- Upright that guides a harrow's wheel carrier as the frame is raised and lowered. Heights are from the carrier's top face, which is 169 mm above the ground.
- Foot: stands on a steel flange 50 mm wide and never comes off it.
- Guide: slides in a square steel sleeve, 52 mm inside and 180 mm long. The sleeve's lower end travels from 17 to 232 mm, and the post must fill it throughout. Total play of 1 to 2 mm.
- Above: at the lowest setting a hand on a crank passes at 440 mm.
- Load: 1,500 N sideways or rearward at the ground, all on one post at worst.
- The top takes a push-in plastic cap, 4 mm high. Rain and mud get in.
- 2,000 a year, two per harrow.

A 50 × 50 mm tube in the 52 mm sleeve has 2 mm of play bare and about 1.7 mm with powder on both, so no machining is needed.

With the sleeve at its highest, its top is at 412 mm. The post is 423 mm long, so it stands 11 mm proud there and the guide never loses length. With its cap it ends at 427 mm, under the passing hand.

The worst bending is also at the highest setting, where the sleeve's lower edge is 400 mm above the ground: 1,500 × 400 / 7,900 mm³ = 76 MPa. A 3 mm wall in S355 takes that easily.

It is sawn square at both ends and welded upright. The weld closes the foot, so a 4 mm hole in the rear wall, 10 mm up, drains the water that gets past the cap, all but the last 8 mm, which stays in the foot and rusts it. To let that out too, the flange must get a 10 mm hole under the middle of the post, drilled before welding. Powder coat follows welding.

CAD program (CadQuery, mm):

```python
"""Post, drawn lying down: X runs up from the foot, and the rear wall faces -Z."""

import cadquery as cq

TUBE, CORNER = 50, 5
WALL = 3
VENT_D = 4
DRAIN_X = 10
POST_L = 423

bore = (
    cq.Workplane("YZ")
    .rect(TUBE - 2 * WALL, TUBE - 2 * WALL)
    .extrude(POST_L)
    .edges("|X")
    .fillet(CORNER - WALL)
)
vent = cq.Workplane("XY").center(DRAIN_X, 0).circle(VENT_D / 2).extrude(-TUBE)

tube = (
    cq.Workplane("YZ")
    .rect(TUBE, TUBE)
    .extrude(POST_L)
    .edges("|X")
    .fillet(CORNER)
    .cut(bore)
    .cut(vent)
)

result = tube
```
